In a toy rover two rockers, one on each side, work a single water pump between them. This part joins them to the pump's piston seal.

From the axis on which the rockers hold it:
- The rockers' open claws have 4.5 mm bores and lie from 11.6 to 18.5 mm on either side of the centre. They turn on the part and must not slip off its ends.
- The pump's mouth moves between 18.5 and 37.9 mm away. Its bore is 7.6 mm wide and 41.5 mm deep, and piston and seal should stay about 3 mm short of both ends.
- A retainer at the mouth has a 5.2 mm slot.
- The rubber seal is 7.4 mm long. From its front edge its pocket has a 3.6 mm neck from 1.9 to 3.35 mm, then widens to 5.3 mm and ends at 4.65 mm.
- Held arms bring 5 bar, which is 23 N.

One per kit, 100,000 a year.

The part is a T: a cross head for the claws and a stem for the seal. I mould it in ABS, parted through both, so that all of it comes out without slides.

The cross head is a 6.4 mm bar with 4.35 mm journals in the claws and 7 mm ends outside them. Pockets keep its walls thin. With 11.3 N at 15 mm on each side, the bending stress at its middle is about 8 MPa.

The stem is a cross of 1.3 mm ribs, 5 mm over all, to pass the retainer's slot. Over 50 mm it would buckle at about 120 N, five times the load.

Two 7.45 mm discs, 6.8 mm apart, guide it in the bore. The seal starts at 49.3 mm, which leaves 3.3 mm free at both ends of the stroke.

The seal stretches over a 5.2 mm knob and closes on the 3.6 mm neck behind it.

The model, in build123d:

```python
"""Pump rod."""

from build123d import *

def oblong(x0, x1, y0, y1, *radius):
    return [(x0, y0, *radius), (x1, y0, *radius), (x1, y1, *radius), (x0, y1, *radius)]


DRAFT = 1
HOLE = 4.5
PLAY = 0.2
RUN = 0.15
AXLE = HOLE - RUN
ROCKER_X = 18.5
ROCKER_HEAD_X = 11.6
BORE = 7.6
STEM_W = 5
STEM_RIB = 1.3
DISC_PITCH = 6.8
DISC_T = 1.3
PUMP_CAP_AT = 49.3
CAP_SEAT_D = 4.2
LIP_L = 1.9
KNOB_D, KNOB_NECK_D, KNOB_NECK_L, KNOB_L = 5.2, 3.6, 1.5, 2.7  # the bore keeps the cap from spreading over the knob, so suction can't pull it off
CROSS_BAR_D, CROSS_CAP_D, CROSS_END_X = 6.4, 7, 23.4
CROSS_POCKETS = ((-3, 3), (4.2, 10.2), (-10.2, -4.2))


def outline(corners, plane=Plane.XY):
    """A face through corners (x, y), of which those given as (x, y, radius) are rounded."""
    area = sum(a[0] * b[1] - a[1] * b[0] for a, b in zip(corners, [*corners[1:], corners[0]]))
    with BuildSketch(plane) as sketch:
        Polygon(*[corner[:2] for corner in corners][::1 if area > 0 else -1], align=None)
        for x, y, radius in (corner for corner in corners if len(corner) == 3):
            fillet(sketch.vertices().sort_by_distance((x, y, 0))[0], radius)
    return sketch.sketch


class Slab(BasePartObject):
    """An outline extruded from z0 to z1; its sides lean in by the draft."""

    def __init__(self, corners, z0, z1, lean=DRAFT, rotation=(0, 0, 0), mode=Mode.ADD):
        with BuildPart(mode=Mode.PRIVATE) as slab:
            extrude(outline(corners, Plane.XY.offset(z0)), amount=z1 - z0)
            if lean:
                sides = [face for face in slab.faces() if abs(face.normal_at().Z) < 0.5]
                draft(sides, Plane((0, 0, z0), z_dir=(0, 0, z1 - z0)), lean)
        super().__init__(slab.part, rotation=rotation, mode=mode)


class Turned(BasePartObject):
    """A profile (radius, z) revolved about Z."""

    def __init__(self, profile, rotation=(0, 0, 0), mode=Mode.ADD):
        with BuildPart(mode=Mode.PRIVATE) as turned:
            revolve(outline(profile, Plane.XZ), Axis.Z)
        super().__init__(turned.part, rotation=rotation, mode=mode)


ALONG_X, ALONG_MINUS_X, ALONG_Y = (0, 90, 0), (0, -90, 0), (-90, 0, 0)  # turns that lay a feature's Z along another axis
SUB = Mode.SUBTRACT


def make_piston(cap_at):
    """The rod's ribbed stem, with two guide discs and the knob for the seal cap."""
    r, seat = (BORE - RUN) / 2, cap_at + LIP_L
    neck = seat + KNOB_NECK_L
    with BuildPart() as piston:
        for way in (1, -1):
            Slab(oblong(-STEM_W / 2, STEM_W / 2, 2, cap_at - 0.5), 0, way * STEM_RIB / 2, 0)
            Slab(oblong(-STEM_RIB / 2, STEM_RIB / 2, 2, cap_at - 0.5), 0, way * STEM_W / 2)
        for y in (cap_at - DISC_T - DISC_PITCH, cap_at - DISC_T):
            Turned([(0, y), (r, y + 0.1), (r, y + DISC_T - 0.1), (0, y + DISC_T)], ALONG_Y)
        Turned([(0, cap_at - 0.5), (CAP_SEAT_D / 2, cap_at - 0.5), (CAP_SEAT_D / 2, seat), (KNOB_NECK_D / 2, seat), (KNOB_NECK_D / 2, neck), (KNOB_D / 2, neck),
                (KNOB_D / 2, neck + 0.4), (KNOB_NECK_D / 2 - 0.1, seat + KNOB_L), (0, seat + KNOB_L)], ALONG_Y)
    return piston.part


bar, cap, inner, outer = CROSS_BAR_D / 2, CROSS_CAP_D / 2, ROCKER_HEAD_X - PLAY, ROCKER_X + PLAY
with BuildPart() as rod:
    add(make_piston(PUMP_CAP_AT))
    for way in (ALONG_X, ALONG_MINUS_X):
        Turned([(0, 0), (bar, 0), (bar, inner - 0.05), (AXLE / 2, inner), (AXLE / 2, outer), (cap, outer + 0.05), (cap, outer + 1.1), (1.2, outer + 1.2),
                (1.2, CROSS_END_X - 1.7), (cap, CROSS_END_X - 1.6), (cap, CROSS_END_X - 0.6), (cap - 0.5, CROSS_END_X - 0.1), (0, CROSS_END_X)], way)
    for side in (1, -1):
        Slab(oblong(side * (outer + 0.5), side * (CROSS_END_X - 1), 0.3 - cap, cap - 0.3), -0.55, 0.55, 0)
        Slab(oblong(side * (outer + 0.5), side * (CROSS_END_X - 1), -0.55, 0.55), 0.3 - cap, cap - 0.3, 0)
    for way in (1, -1):
        for x0, x1 in CROSS_POCKETS:
            Slab(oblong(x0, x1, -1.8, 1.8), way * bar, way * 0.7, mode=SUB)

result = rod.part
```
